When our drone is folded for the road, each arm is caught by a clip on the next one. The clip's stiff plastic frame exists. Your part is the piece at its end that does the catching.

Measure from the clip's pivot. The frame ends in a flat face at 41.5 mm, 32 mm wide and 12 mm thick. In its middle is a dovetail slot, 6.2 mm wide at the face and 10.2 mm at its floor, 4.6 mm deep, running through the full thickness. The arm to be caught is a smooth carbon tube, 30 mm across, and rests with its axis at 60.5 mm. It comes straight in toward the pivot.

It should go in and out by hand, letting go at about 30 N, and hold on a rough track. Expect thousands of cycles, dust and sun. The tube mustn't be scratched. Six per aircraft makes 6,000 a year.

The tube has to spread something that springs back each time, and a glass-filled plastic would crack or scratch it. So the piece is moulded flat in unfilled PA6, 12 mm thick like the frame.

Two jaws close round a 30 mm seat. Past the tube's middle they narrow to 26.2 mm, so each must spread by 1.9 mm. A jaw is about 22 mm long and 3.7 mm thick, which gives a strain of 3 x 3.7 x 1.9 / (2 x 22²) = 2.2 %. Unfilled nylon stands that again and again, but natural nylon turns brittle in the sun, so the grade must be black and UV-stabilised. The jaws taper to about 3 mm at the tips, which spreads the bending along them. The release force of 30 N is still to be tested.

Beyond the narrow place the mouth flares to about 33 mm and leads the tube in.

The tail is a dovetail with 0.1 mm of play a side. It slides into the frame from the side and is bonded, so the tube's pull bears on the dovetail's flanks and not on the glue alone.

The part in CadQuery (millimetres):

```python
"""Clip jaw. Jaws of unfilled nylon that snap over the folded neighbour's tube, and let go at about 30 N."""

import math
import cadquery as cq

ARM_STEP = 60
OUTER_D = 30
FLANGE_X = 330
PIVOT = (-7, -30)
FOLD = 113
POST = (-5, 31.5)
CLIP_T = 12
DRAFT = 1


def sin(angle):
    return math.sin(math.radians(angle))


def cos(angle):
    return math.cos(math.radians(angle))


def tan(angle):
    return math.tan(math.radians(angle))


def outline(points):
    """A wire through corners (x, y) or (x, y, radius)."""
    wire = cq.Wire.makePolygon([cq.Vector(p[0], p[1], 0) for p in points], close=True)
    face = cq.Face.makeFromWires(wire)
    for p in points:
        if len(p) > 2:
            corner = min(face.Vertices(), key=lambda v: math.hypot(v.X - p[0], v.Y - p[1]))
            face = face.fillet2D(p[2], [corner])
    return face.outerWire()


def prism(points, height):
    """The outline carried up from the parting line, narrowing by the draft."""
    return cq.Workplane("XY").add(outline(points)).toPending().extrude(height, taper=DRAFT)


CLIP_WAY = 90 + ARM_STEP - FOLD
CLIP_REACH = ((FLANGE_X + PIVOT[0]) * sin(FOLD) + PIVOT[1] * (cos(FOLD) - 1)
              - (FLANGE_X + POST[0]) * cos(CLIP_WAY) - POST[1] * sin(CLIP_WAY))
JAW_FROM, JAW_T, JAW_CATCH = CLIP_REACH - 19, (4, 2.8), 1.9  # the jaws taper from root to tip

c, r, (root, tip) = CLIP_REACH, OUTER_D / 2, JAW_T
nip = math.sqrt(r ** 2 - (r - JAW_CATCH) ** 2)

# the dovetail's flanks run on 0.9 into the root of the jaws
dovetail = [(JAW_FROM - 4.5, -5, 0.6), (JAW_FROM + 0.9, -2.6), (JAW_FROM + 0.9, 2.6), (JAW_FROM - 4.5, 5, 0.6)]

# one jaw, reaching 1 past the middle to overlap the other
side = [(JAW_FROM, -1), (JAW_FROM, 16), (JAW_FROM + 2, 16), (JAW_FROM + 2, 9.5, 0.5),
        (c - 8, r + root - 0.4, 15), (c + 1.5, r + root - 0.3, 15), (c + nip + 1.2, r - JAW_CATCH + tip + 0.2, 2),
        (c + 13.5, r + 4, 1), (c + 15, r + 1.5, 1), (c + nip + 1.2, r - JAW_CATCH, 2),
        (c + 3, r - JAW_CATCH), (c + 3, -1)]

# a drafted dimple in the dovetail, from the face down to 1.2 off the parting line
depth = CLIP_T / 2 - 1.2
dimple = cq.Workplane(obj=cq.Solid.makeCone(
    1.2, 1.2 - depth * tan(DRAFT), depth, cq.Vector(JAW_FROM - 0.8, 0, CLIP_T / 2), cq.Vector(0, 0, -1)))

upper = (
    prism(side[::-1], CLIP_T / 2)
    .mirror("XZ", union=True)
    .union(prism(dovetail, CLIP_T / 2))
    .cut(dimple)
)
bore = cq.Workplane("XY").center(c, 0).circle(r).extrude(CLIP_T, both=True)

result = upper.union(upper.mirror("XY")).cut(bore)
```
